A robot's flipper is a toothed belt on two pulleys between two side plates. Between the pulleys the belt needs backing, or a stone would push it in. Design that backing for one run of the belt; 80 a year.

Datum: midway between the pulley axles, which are 300 mm apart.
- The tips of the belt's teeth run 66.6 mm from the line of the axles. The belt is 32 mm wide.
- The pulleys have a radius of 69.1 mm.
- The plates are 34 mm apart, and this part keeps them so. Both have M4 clearance holes at x = 0 and ±102, 60 mm from the line of the axles.
- Load: 1,200 N from one stone anywhere along the run.
- The belt's fabric-faced teeth slide on it when pressed, in dust and mud, without grease.

Sliding without grease points to acetal, which can also take the plates' screws directly. The guide is a beam milled from it, 34 mm wide to set the plates' distance, and tapped M4 from both sides at the three places.

Its face lies at 66.3 mm, so the belt passes 0.3 mm clear and touches only under load. At 224 mm long it ends more than 1 mm short of the pulleys.

The depth comes from the stone. Between two screws 102 mm apart, taken as simply supported, 1,200 N make 30.6 N m. The beam is 10.8 mm deep, with a row of ten 6 mm holes across each span at half depth, where material does least in bending. The section left at a hole has 548 mm³, which gives 56 MPa. Acetal yields at about 65, so the margin is small, and a real blow should be tried.

CAD program (OpenSCAD, mm):

```openscad
// Belt guide. Spaces the plates and backs the belt.

$fn = 96;

PITCH = 0.7;  // M4
FLIPPER_GAP = 34;
EDGE_Y = 60;
EDGE_PITCH = 102;
GUIDE_L = 224;
GUIDE_OUT = 66.3;
GUIDE_RAIL = 7;
GUIDE_BOSS_R = 4.5;
GUIDE_FILLET = 5.5;
// a row in each span, halfway up the guide
GUIDE_HOLE_D = 6;
GUIDE_HOLE_PITCH = 8.5;
GUIDE_HOLES = 10;
eps = 0.01;

GUIDE_SPOTS = [
    for (e = [-1, 1], k = [0 : GUIDE_HOLES - 1])
        [e * EDGE_PITCH / 2 + (k - (GUIDE_HOLES - 1) / 2) * GUIDE_HOLE_PITCH,
         (GUIDE_OUT + EDGE_Y - GUIDE_BOSS_R) / 2]
];

// Blind hole, down from z = 0.
module drilled(d, depth) {
    translate([0, 0, -depth])
        cylinder(d = d, h = depth + eps);
}

// Blind threads; the core hole goes three pitches deeper.
module tapped(size, depth) {
    drilled(size, depth);
    drilled(size - PITCH, depth + 3 * PITCH);
}

module guide_outline() {
    // rounds only the inner corners, where the boss meets the rail
    offset(r = -GUIDE_FILLET) offset(delta = GUIDE_FILLET) {
        translate([0, GUIDE_OUT - GUIDE_RAIL / 2])
            offset(r = 1)
                square([GUIDE_L - 2, GUIDE_RAIL - 2], center = true);
        hull()
            for (x = [-EDGE_PITCH, EDGE_PITCH])
                translate([x, EDGE_Y])
                    circle(r = GUIDE_BOSS_R);
    }
}

module guide() {
    difference() {
        linear_extrude(FLIPPER_GAP, center = true)
            guide_outline();

        for (spot = GUIDE_SPOTS)
            translate(spot)
                cylinder(d = GUIDE_HOLE_D, h = FLIPPER_GAP + 2 * eps, center = true);

        // top and bottom
        for (side = [0, 1], k = [-1, 0, 1])
            mirror([0, 0, side])
                translate([k * EDGE_PITCH, EDGE_Y, FLIPPER_GAP / 2])
                    tapped(4, 12);
    }
}

guide();
```
